A pupil drives a small robot with two thumb sticks on top of a bare controller board. The board needs something to stand on that keeps its soldered underside off the desk and doesn't rock.

Datum: the controller board's corner, x along its 68.6 mm side, y along its 53.3 mm side.
- Four M3 standoffs, 8 mm high, carry the board at (13.97, 2.54), (15.24, 50.8), (66.04, 7.62) and (66.04, 35.56) mm. Screws enter them from below, with heads 5.6 mm across and 2.4 mm high.
- Solder tails reach 2 mm below the board.
- The stick board above covers x 0 to 68.6 and y 0 to 64 mm.
- The sticks stand at (18, 21) and (56, 21) mm and are also pressed straight down.
- Four self-adhesive feet, 10 mm across and 3 mm high, go underneath.

We need 2,000 a year.

To stop rocking, the feet must stand outside the sticks. To keep fingers and coins off the solder from below, the plate must cover both boards.

One rectangle does both: 80 × 74 mm with 6 mm corners, from (−5, −9) to (75, 65) mm. It extends past the stick board on all sides. It doesn't close the sides: a coin can still slip into the 8 mm gap under the controller board and short the solder tails. So a sheet of soft, non-conductive foam, 8 mm thick, must fill that gap under the whole controller board, cut out round the standoffs. With the feet in the corners, 6 mm in from each edge, both sticks lie well inside them, so a downward press can't tip the stack.

The plate is 3 mm acrylic, laser-cut. Its only openings are the four 3.2 mm holes on the board's own pattern, for the standoffs' screws. Their 2.4 mm heads stay 0.6 mm above the desk on the 3 mm feet, so they need no countersinks. The tails end 6 mm above the plate.

CAD program (OpenSCAD, mm):

```openscad
// Controller plate.

$fn = 96;

T = 3;  // black acrylic with its brown masking left on
UNO_HOLES = [[13.97, 2.54], [15.24, 50.8], [66.04, 7.62], [66.04, 35.56]];  // Arduino Uno R3 pattern
UNO_HOLE_D = 3.2;
// the plate under the controller
TRAY_L = 80;
TRAY_W = 74;
TRAY_R = 6;
TRAY_MID = [35, 28];

module rounded_rectangle(l, w, r) {
    offset(r = r)
        square([l - 2 * r, w - 2 * r], center = true);
}

linear_extrude(height = T)
    difference() {
        translate(TRAY_MID)
            rounded_rectangle(TRAY_L, TRAY_W, TRAY_R);
        for (p = UNO_HOLES)
            translate(p)
                circle(d = UNO_HOLE_D);
    }
```
